- Turns a small servo's rotation into the push and pull of a rod. Pairs of these tilt a robot's wrists and head.
- Servo output, the datum: a flat face 14 mm across with four M2 threads on a 9 mm circle. It has no pilot.
- Rod joint: a ball stud with an M4 thread 4 mm long, parallel to the servo's axis and 16 mm from it. It stands on the side away from the servo, with its ball centre 7 mm off the crank.
- The rod end swings close over the crank, so nothing may stand proud of that side.
- Torque: 3 N m at peak, in both directions. The crank swings up to 55° from square to the rod.
- Dry indoor use, 600 a year.

At 16 mm, 3 N m becomes 188 N at the ball. Because the ball stands 7 mm off the crank, that force twists the arm as well as bending it.

I mill the crank from 7075-T6 flat bar, 4 mm thick, which gives the M4 stud its full thread length. The outline is a plain taper from an 8.5 mm radius round the servo axis to 4.5 mm round the stud. Beside the stud's hole it is 10.3 mm wide, and the ball lies 9 mm from its middle. Twist there makes 188 × 9 / (0.26 × 10.3 × 4²) = 39 MPa. At the end of the swing the rod also pulls along the arm with 188 × tan 55° = 268 N, which bends it at 268 × 9 / 27.5 mm³ = 88 MPa. Both are low for this alloy.

The four M2 heads sink 2 mm and end flush, so the rod end passes over them. Two millimetres of metal remain under each head. With no pilot on the servo, the screws alone centre the crank; the rod's length adjustment takes up the small error. They also hold the torque, by friction: 3 N m at 4.5 mm is 667 N, which at a friction of 0.15 takes 4.4 kN, or 1.1 kN a screw. An M2 of class 8.8 clamps with about 0.9 kN and would slip. These must be class 12.9, tightened to 0.6 N m: about 1.5 kN each holds 4 N m. That is still too little at the end of the swing, where the rod's whole pull is 188 / cos 55° = 328 N. On the worst screw its share adds to the torque's: 82 + 167 = 249 N, against 1500 × 0.15 = 225 N. So the crank's face must also go on with a film of removable retaining compound, which cures after the screws are tight. At only 2 MPa on the 136 mm² of contact it adds 68 N a screw, which makes 293 N.

The part in FreeCAD (millimetres):

```python
"""Servo crank. The servo's face is z = 0; the crank lies under it, and its rod side faces -z."""

import math

import FreeCAD as App
import Part
from FreeCAD import Vector

Z = Vector(0, 0, 1)
CLEARANCE = 2.4
HEAD = (3.8, 2)  # diameter, height


def polar(r, angle):
    return r * math.cos(math.radians(angle)), r * math.sin(math.radians(angle))


def ring_of(count, pcd, z, start=0):
    return [Vector(*polar(pcd / 2, start + 360 * k / count), z) for k in range(count)]


OUT = (4, 2, 9)  # count, d, pcd
GRIP = 2

CRANK_R = 16
CRANK_T = 4
STUD_THREAD = 4


def belt(a, b, z):
    """The outline of a belt laid anticlockwise round two circles (x, y, radius), the second along +x from the first."""
    angle = math.degrees(math.acos((a[2] - b[2]) / (b[0] - a[0])))

    def point(wheel, turn):
        x, y = polar(wheel[2], turn)
        return Vector(wheel[0] + x, wheel[1] + y, z)

    a0, a1, a2 = (point(a, t) for t in (angle, 180, 360 - angle))
    b0, b1, b2 = (point(b, t) for t in (-angle, 0, angle))
    return Part.Face(Part.Wire([
        Part.Arc(a0, a1, a2).toShape(),
        Part.LineSegment(a2, b0).toShape(),
        Part.Arc(b0, b1, b2).toShape(),
        Part.LineSegment(b2, a0).toShape(),
    ]))


def rounds(d, starts, way, length):
    """Cylinders from each start along way."""
    return [Part.makeCylinder(d / 2, length, p, way) for p in starts]


crank = belt((0, 0, 8.5), (CRANK_R, 0, 4.5), -CRANK_T).extrude(Z * CRANK_T)

# Through the driven link into the output flange.
count, d, pcd = OUT
seats = ring_of(count, pcd, -GRIP, 180 / count)

# Clearance holes, counterbored from sink above the seat.
holes = rounds(CLEARANCE, seats, Z, GRIP)
holes += rounds(math.ceil(2 * HEAD[0] + 1) / 2, seats, -Z, CRANK_T)

holes += rounds(STUD_THREAD, [Vector(CRANK_R, 0, 0)], -Z, CRANK_T)

for hole in holes:
    crank = crank.cut(hole)

result = crank.removeSplitter()
Part.show(result)
```
